The running surface of a cart's drive wheel is yours: 300 a year, plus whatever wears out.

The steel rim under it is 166 mm in diameter and 65 mm wide where it can be covered. It has three grooves, 6 mm wide and 0.8 deep, at the middle and 20 mm to either side, and it comes phosphated and primed. The rolling diameter must be 200 mm. Swing arms stand 44 mm to each side of the middle.

The wheel carries up to 7,850 N at 1.14 m/s and drives with 123 N m, 310 at the peak. It is also turned on the spot under full load, which scrubs it sideways. Floors are indoor concrete, with dust and sharp joints.

Between rim and floor there are 17 mm for the rubber. It is polyurethane, about 92 Shore A, cast straight on the primed rim in a simple mould. Peak torque puts 310/0.083 = 3.7 kN on the bond, most of it above and close to the patch that stands on the floor. With that patch taken as 30 mm long and 50 wide, this is at most 3,700/1,500 = 2.5 MPa, and 1 MPa at the steady 123 N m; the 17 mm of rubber spread the force and make it less. A sound bond to primed steel bears several times the peak, so driving is within its means. Scrubbing is harder, and the rubber that fills the rim's grooves keys it sideways.

The tread uses the full 65 mm at its foot and narrows to 56 mm at the floor. The sloping sides back up the edges and help the tyre out of the mould. Each edge has a 4 mm radius, because a sharp one tears at floor joints.

About 50 mm of flat face remains: 157 N per mm of width at full load, which has to be proved on a loaded wheel.

The part in FreeCAD (millimetres):

```python
"""Tread."""

import FreeCAD as App
import Part
from FreeCAD import Vector

WHEEL_D = 200
WHEEL_W = 65
TREAD_W = 56
TREAD_EDGE = 4
TREAD_LAND = 1
RIM_D = 166
RIM_GROOVES, RIM_GROOVE_W, RIM_GROOVE_DEPTH = (-20, 0, 20), 6, 0.8  # key the tread sideways


def section(*corners):
    """Half section of a round piece. A corner is (diameter, z)."""
    points = [Vector(d / 2, 0, z) for d, z in corners]
    return Part.Face(Part.makePolygon(points + points[:1]))


def rim_grooves():
    """Corners of the grooves in the rim's face, in rising order."""
    floor = RIM_D - 2 * RIM_GROOVE_DEPTH
    corners = []
    for z in RIM_GROOVES:
        low, high = z - RIM_GROOVE_W / 2, z + RIM_GROOVE_W / 2
        corners += [(RIM_D, low), (floor, low), (floor, high), (RIM_D, high)]
    return corners


def tread_face():
    half, foot = WHEEL_W / 2, RIM_D + 2 * TREAD_LAND
    return (RIM_D, half), (foot, half), (WHEEL_D, TREAD_W / 2), (WHEEL_D, -TREAD_W / 2), (foot, -half), (RIM_D, -half)


tread = section(*tread_face(), *rim_grooves()).revolve(Vector(0, 0, 0), Vector(0, 0, 1), 360)
rims = [e for e in tread.Edges if isinstance(e.Curve, Part.Circle) and abs(e.Curve.Radius - WHEEL_D / 2) < 1e-4]
tread = tread.makeFillet(TREAD_EDGE, rims)

result = tread
Part.show(result)
```
